We need the right-hand lower side member of a small outdoor robot's frame, one a year. The datum is its mid-length, with y forward.

At each end it joins a bought plug-in corner: a 25 mm cube with a ribbed peg 21.06 mm square and 30 mm long. The cubes' facing sides are at y = ±225.

Along the middle of its faces it holds:
- the side skin, with 4 mm holes at y = −175, −55 and 55, on the outer face
- the floor sheet, with 4 mm holes at y = −163, 15 and 185, underneath
- the rear axle, by M5 bolts from below at y = −133.5 and −76.5
- a side box, by M5 bolts from outside at y = 120 and 176

Once the corners are in, nobody can reach inside. Take 123 N at mid-length, with the ends simply supported. It lives in dew and dust.

The corner's peg settles the section: a 25 mm square tube with 2 mm walls has a 21 mm bore, which grips the ribs. Aluminium 6063-T6 is sold in this size and doesn't rust. I saw it to 450 mm, the distance between the cubes.

The bending moment is 123 × 450 / 4 = 13.8 N m. With a screw hole in the lower wall near the middle that gives about 11 MPa, so strength decides nothing here.

All holes go through one wall only, on the faces' centre lines. The sheets get 2.8 mm pilots for 3.5 mm self-tapping screws, which hold well enough in 2 mm for light skins. An M5 thread would find only two and a half turns in that wall, so the axle and the box get 7 mm holes for blind rivet nuts, which are set from outside. The two patterns lie on neighbouring faces, so one drilling jig can place them all.

CAD program (FreeCAD, mm):

```python
"""Right lower rail."""

import FreeCAD as App
import Part
from FreeCAD import Vector

DOWN = Vector(0, 0, -1)
RIGHT = Vector(1, 0, 0)
TAP_PILOT = 2.8
RIVET_NUT_D = 7
TUBE, TUBE_WALL, TUBE_R = 25, 2, 1
FRAME_REAR = -145
FRAME_FRONT = 355
FRAME_L = FRAME_FRONT - FRAME_REAR
FRAME_Y = (FRAME_FRONT + FRAME_REAR) / 2
SKIN_SCREWS_LOW = (-70, 50, 160)
FLOOR_SCREWS = (-58, 120, 290)
AXLE_BOLT_Y = 28.5
BOX_Y = 253
BOX_BOLT_Y = 28


def drill(shape, points, out, d, depth):
    """Holes from the points into a face that looks along out."""
    return shape.cut([Part.makeCylinder(d / 2, depth, p, out * -1) for p in points])


AXLE_NUT_Y, BOX_NUT_Y = (-AXLE_BOLT_Y, AXLE_BOLT_Y), (BOX_Y - BOX_BOLT_Y, BOX_Y + BOX_BOLT_Y)
RAIL_L = FRAME_L - 2 * TUBE


def lower_rail_holes(outside):
    holes = [(y, outside, TAP_PILOT) for y in SKIN_SCREWS_LOW] + [(y, DOWN, TAP_PILOT) for y in FLOOR_SCREWS]
    holes += [(y, DOWN, RIVET_NUT_D) for y in AXLE_NUT_Y] + [(y, outside, RIVET_NUT_D) for y in BOX_NUT_Y]
    return [(y - FRAME_Y, face, d) for y, face, d in holes]


length = RAIL_L
holes = lower_rail_holes(RIGHT)

part = Part.makeBox(TUBE, length, TUBE, Vector(-TUBE / 2, -length / 2, -TUBE / 2))
part = part.makeFillet(TUBE_R, [e for e in part.Edges if abs(e.Length - length) < 1e-6])
bore = TUBE - 2 * TUBE_WALL
part = part.cut(Part.makeBox(bore, length + 2, bore, Vector(-bore / 2, -length / 2 - 1, -bore / 2)))
for y, face, d in holes:
    part = drill(part, [face * (TUBE / 2) + Vector(0, y, 0)], face, d, TUBE_WALL + 1)

result = part
Part.show(result)
```
